Where the skirt of our robot figure meets its torso, both shells need something round to centre on and screw to. Each shell is a front and a back half, which close on it from the front and the rear. It stands on a level plate around a 50 mm mast, and cables run inside the mast. It is lowered over the mast's cap, which is already welded on and measures 86 x 64 mm with corners of 8 mm radius. Heights are from that plate.

The plate has four M5 threads on a 140 mm circle: two 20 degrees to either side of the rear, and two 10 degrees forward of straight left and right. The screws come from above.

The skirt's collar is 162 mm inside and ends 20 mm up. The torso's shell starts 0.5 mm higher and is about 162 to 164 mm inside. At 45 degrees to either side of the rear, each shell has an M4 screw, the skirt's 11 mm up and the torso's 29 mm up. These are undone for service. Loads are light: people lean on the shells. Make 200 a year.

The collar's fit decides the process. Turned from ABS, the ring is 161.8 mm across and leaves 0.1 mm all round inside the 162 mm collar, so the skirt is centred without force. The shells' halves close on it sideways, so the chamfers of 1 mm only take off its sharp edges.

The ring is 37 mm high, which puts the torso's screws 8 mm below its top edge. The service screws would soon wear threads cut in plastic, so four radial holes, 5.6 mm wide and 10 mm deep, take brass heat-set inserts.

A 120 mm bore passes over the mast's cap, which is 101 mm across its rounded corners, with over 9 mm to spare all round. The wall that remains is 21 mm thick, enough for the insert holes and for the four 5.5 mm holes down to the plate. Those stand 25 degrees or more away from the inserts, so they don't meet.

The model, in CadQuery:

```python
"""Waist ring, standing on its plate at z = 0 with the rear at +y. RING_Z, WAIST_SCREW_Z and COLLAR_SCREW_Z are heights over the floor; RING_Z is the plate's."""

import math
import cadquery as cq

CLEAR = {3: 3.4, 4: 4.5, 5: 5.5, 6: 6.6, 8: 9}  # clearance holes
INSERT_HOLE = {4: (5.6, 10), 5: (6.4, 12), 6: (8, 14)}  # for standard brass heat-set inserts: diameter, depth
RING_Z, RING_D, RING_BORE, RING_H, RING_EDGE, RING_PCD, RING_ANGLES = 903, 161.8, 120, 37, 1, 140, (-10, 70, 110, 190)
WAIST_SCREW_Z, COLLAR_SCREW_Z, WAIST_SCREW_ANGLES = 932, 914, (135, 225)


def sin(degrees):
    return math.sin(math.radians(degrees))


def cos(degrees):
    return math.cos(math.radians(degrees))


def drilled(origin, d, deep):
    """A drilled hole with its point, going in along +y."""
    return (
        cq.Workplane("XY", origin=origin)
        .polyline([(0, 0), (0, deep + 0.3 * d), (d / 2, deep), (d / 2, 0)])
        .close()
        .revolve(360, (0, 0, 0), (0, 1, 0))
    )


RING_SCREWS = [(RING_PCD / 2 * cos(a), RING_PCD / 2 * sin(a)) for a in RING_ANGLES]

part = (
    cq.Workplane("XY")
    .circle(RING_D / 2)
    .circle(RING_BORE / 2)
    .extrude(RING_H)
    .edges("%CIRCLE")
    .chamfer(RING_EDGE)
    .faces(">Z")
    .workplane(origin=(0, 0, 0))
    .pushPoints(RING_SCREWS)
    .hole(CLEAR[5])
)

# Where two screws draw the back of the torso, or of the skirt, to the waist ring.
for z in (WAIST_SCREW_Z, COLLAR_SCREW_Z):
    hole = drilled((0, -RING_D / 2, z - RING_Z), *INSERT_HOLE[4])
    for angle in WAIST_SCREW_ANGLES:
        part = part.cut(hole.rotate((0, 0, 0), (0, 0, 1), angle))

result = part
```
